Two pillars hold up the sensor crossbar of a delivery robot, and its thin roof cover with it. Each stands on a metal shelf over a hole for an M5 screw, and the cover's underside is 54 mm above the shelf. Another M5 screw comes down through the crossbar's foot and the cover, and reaches 9 mm into the pillar. If somebody pulls fore or aft with 200 N at the crossbar's top, 136 mm above the shelf, and near one end, that end's pillar takes nearly all of it. It is damp in there at times. Production needs 200 a year.

One pillar may have to take all of 200 N x 136 mm, which is 27.2 N m at its foot. A 14 mm round bar has about 265 mm³ there, allowing for the thread in its middle, so it sees 103 MPa. That is easy for 6061-T6. Inside its chamfer the foot bears on a 6.5 mm radius, so its screw is pulled with about 4.2 kN. That is close to an M5's preload, so the joint needs a pull test.

Bright bar already has its finished diameter. The lathe only faces it to 54 mm, breaks the edges by 0.5 mm and taps both ends M5, 12 mm deep. That takes the upper screw's 9 mm with room to spare, and about 25 mm of solid metal remains between the drilled holes. Both ends are alike, so it can't be fitted upside down. Bare aluminium will do under the cover.

The part in build123d (millimetres):

```python
"""Cowl pillar."""

from build123d import *

WALL = 3
DECK_WELL_Z = 597
PILLAR_D = 14
SHELF_Z = 540
PITCHES = {3: 0.5, 4: 0.7, 5: 0.8, 6: 1, 8: 1.25, 12: 1.75}
THREAD_DEPTH = {4: 10, 5: 12, 6: 15, 8: 15.5}
X, Y, Z = Vector(1, 0, 0), Vector(0, 1, 0), Vector(0, 0, 1)
UP = (Align.CENTER, Align.CENTER, Align.MIN)
DOWN = (Align.CENTER, Align.CENTER, Align.MAX)
CUT = Mode.SUBTRACT


def seat(x, y, z, out):
    """The place of a screw, rivet or sensor whose head looks along out."""
    return Plane((x, y, z), x_dir=Y if abs(out.X) > 0.9 else X, z_dir=out).location


PILLAR_L = DECK_WELL_Z - WALL - SHELF_Z


def disc(d, z0, z1, mode=Mode.ADD):
    with Locations((0, 0, z0)):
        Cylinder(d / 2, z1 - z0, align=UP, mode=mode)


def holes(places, d, depth=8, start=0, mode=CUT):
    with Locations(*(place * Pos(0, 0, -start) for place in places)):
        Cylinder(d / 2, depth, align=DOWN, mode=mode)


def tap_drill(d):
    return round(d - PITCHES[d] + 0.001, 1)


def tapped(places, d, start=0):
    """Blind threads, drilled three pitches deeper than they are tapped."""
    holes(places, d, THREAD_DEPTH[d], start)
    holes(places, tap_drill(d), THREAD_DEPTH[d] + 3 * PITCHES[d], start)


with BuildPart() as pillar:
    disc(PILLAR_D, 0, PILLAR_L)
    chamfer(pillar.edges().filter_by(GeomType.CIRCLE), 0.5)
    tapped([seat(0, 0, 0, -Z), seat(0, 0, PILLAR_L, Z)], 5)

result = pillar.part
```
